- Outer ring of a drone motor's rotor. It closes the magnetic circuit behind the magnets and holds them at 30,000 rpm.
- Datum: motor mounting face, z = 0, on the axis.
- 14 magnets, 0.34 g each, 21° wide, 26.24 mm across their outer faces and 23.44 mm across the inner, z 5 to 12; they are glued in. They put about 1.2 T across the gap to a stator 5.95 mm tall.
- An aluminium cap is bonded into the top: rim 27.38 mm across, z 13.4 to 15.5, with a skirt 26.9 mm across from z 11 to 13.4.
- The fixed base, with lobes out to radius 14.3, lies below z 3.
- Outdoor use; 8,000 a year.

Magnetic flux sets the wall, so the ring must be iron; mild steel S235 carries the flux and turns easily.

Half a magnet's flux passes along the ring: 1.2 T × 2.15 × 5.95 mm, through a wall 1.35 mm thick and 6.7 mm high, gives about 1.7 T. That is near the knee of mild steel, so the wall is not thinned there. It makes the outside 29 mm.

At full speed each magnet presses outward with 42 N. With the ring's own inertia the hoop stress is about 25 MPa, and the glue is pushed, not pulled.

The bore is 26.3 mm, for 0.03 mm of glue. From z 10.9 it opens to 27 mm for the cap's skirt, then to 27.4 mm for its rim, and the step between sets the cap's height. All three are bored in one chucking from tube, so cap and magnets run true together. The lower edge, at z 4.2, clears the base by 1.2 mm. Nickel plating keeps off rust.

The model, in CadQuery:

```python
"""Flux ring."""

import cadquery as cq

BELL_D, RING_BORE, RING_Z, RING_TOP, CAP_D, CAP_Z = 29, 26.3, 4.2, 15.5, 27.4, 13.4
RING_RELIEF, RING_RELIEF_Z = 27, 10.9  # above the iron that closes the magnets' flux, the bore opens for the cap's skirt

out, bore, relief, seat = BELL_D / 2, RING_BORE / 2, RING_RELIEF / 2, CAP_D / 2
ring = (
    cq.Workplane("XZ")
    .polyline([(bore, RING_Z), (out - 0.3, RING_Z), (out, RING_Z + 0.3), (out, RING_TOP - 0.35), (out - 0.35, RING_TOP), (seat + 0.15, RING_TOP),
               (seat, RING_TOP - 0.3), (seat, CAP_Z), (relief, CAP_Z), (relief, RING_RELIEF_Z), (bore, RING_RELIEF_Z)])
    .close()
    .revolve(360, (0, 0), (0, 1))
)

result = ring
```
